Two posts guide a cam slide between two steel plates and stop it at both ends of its travel. Measured along the post from the middle between the plates, the plates' inner faces are at ±16 mm. They are 2 mm thick, with slots 4.2 mm wide that let the post travel 18.2 mm either way. The slide's cam plate lies from 6.4 to 9.4 mm and its rack from 9.4 to 15.8 mm, both with 3.98 mm reamed holes. At one end of the travel the post's axis comes within 7.3 mm of the axis of a 10 mm shaft that crosses it at the middle. A fixed 4 mm rod passes 6.5 mm from the post's axis. The slide is driven 10.6 mm from the middle, with up to 1,050 N in use and 1,600 N if the motor stalls against the stop; both posts share this. That makes 1,200 posts a year.

A stepped pin with press seats and running ends is a plain turning job, so it is cut from bright free-cutting steel and zinc plated.

The seat of 4.01 mm presses into both reamed plates with 0.03 mm of grip. A 6 mm shoulder sets its depth. The 3.96 mm ends run in the slots with 0.24 mm of play.

A post takes 525 N in use, 10.6 mm off its middle, so its far end carries about 100 N.

A 6 mm body would hit the shaft, since 7.3 − 5 − 3 is less than nothing. So the middle 6 mm is turned down to 4 mm, which leaves 0.3 mm. There 100 N x 20 mm / 6.3 mm³ gives 320 MPa. The seat is as thin and lies further from the far end: beside the shoulder, 100 N x 23.4 mm / 6.3 mm³ gives 370 MPa, which bright steel stands. A stall makes it about 560 MPa and may bend the post, which is to be tested. The rod is passed with 1.5 mm to spare.

The part in FreeCAD (millimetres):

```python
"""Slide post. Pressed through cam plate and rack; both its ends run in the side plates."""

import FreeCAD as App
import Part
from FreeCAD import Vector

LEAD = 0.3  # chamfer on turned ends
MECH_W = 36
SIDE_T = 2
INNER = MECH_W / 2 - SIDE_T
RUN = INNER - 0.2
MODULE = 1.25
PINION_TEETH = 17
PINION_R = MODULE * PINION_TEETH / 2
RACK_FACE = PINION_R - MODULE
CAM_PLATE_T = 3
POST_WAIST = (4, 6)


def stepped(start, *steps, lead=LEAD):
    """Turns each (diameter, up to z) in turn, with a lead-in at both ends."""
    cylinders = []
    begin = start
    for d, end in steps:
        cylinders.append(Part.makeCylinder(d / 2, end - begin, Vector(0, 0, begin)))
        begin = end
    shape = cylinders[0].multiFuse(cylinders[1:]).removeSplitter()
    rims = [e for e in shape.Edges if any(abs(e.CenterOfMass.z - z) < 1e-4 for z in (start, begin))]
    return shape.makeChamfer(lead, rims)


end = MECH_W / 2 - 0.2
post = stepped(
    -end,
    (3.96, -RUN),
    (6, -POST_WAIST[1] / 2),
    (POST_WAIST[0], POST_WAIST[1] / 2),
    (6, RACK_FACE - CAM_PLATE_T),
    (4.01, RUN),
    (3.96, end),
)

result = post
Part.show(result)
```
